A robot pedestal stands on four of these pieces, one under each corner, which tie its foot plate to threaded M20 sleeves in a concrete floor. Taking the foot's 22 mm corner hole as datum, the foot plate ends 35 mm outward in both x and y, and the sleeves lie at (115, 90), (115, −100) and (−105, 90) mm; the other three corners are mirror images, and nothing can be reached from beneath once the piece lies on the floor. The worst pull at the corner screw is 53 kN upward, indoors among dust and sparks, and 80 pieces are needed a year.

The pull comes up at one screw and goes down at anchors beside it, so this is a plate in bending. I cut it from 25 mm S235, 300 x 270 mm, which leaves 40 mm from each anchor hole's centre to the nearest edges.

The corner screw lies almost on the line between two anchors 290 mm apart, so I count only those two. The moment is 53 kN x 290 / 4 = 3.8 kN m. On 250 mm of width, the plate less the threaded hole, that gives 148 MPa, against a yield of about 225 MPa at this thickness.

The corner hole is tapped M20 right through, since no nut can be held underneath. The three anchor holes are 22 mm and lie outside the foot plate, where a spanner reaches them. All holes go straight through, so one piece turned over serves the mirrored corners. Plasma cutting and a drill jig are enough, and paint keeps rust off.

CAD program (CadQuery, mm):

```python
"""Floor pad. The origin is the middle of its underside, with x and y outward; the foot's corner hole, the brief's datum, lies at (-5, 5).
PEDESTAL_BOLT and PAD_AT give that hole and this origin from the pedestal's middle."""

import cadquery as cq

CLEAR = {3: 3.4, 4: 4.5, 5: 5.5, 6: 6.6, 8: 9, 10: 11, 12: 13.5, 16: 17.5, 20: 22}
PEDESTAL_BOLT = (355, 400)
FLOOR_PAD, PAD_T, PAD_AT, PAD_ANCHORS = (300, 270), 25, (360, 395), [(110, 95), (110, -95), (-110, 95)]

PAD_TAPS = [(PEDESTAL_BOLT[0] - PAD_AT[0], PEDESTAL_BOLT[1] - PAD_AT[1])]


def flat_plate(size, t, corner):
    return cq.Workplane("XY").rect(*size).extrude(t).edges("|Z").fillet(corner)


result = (
    flat_plate(FLOOR_PAD, PAD_T, 10)
    .faces(">Z").workplane(origin=(0, 0, PAD_T))
    .pushPoints(PAD_TAPS).hole(20)
    .pushPoints(PAD_ANCHORS).hole(CLEAR[20])
)
```
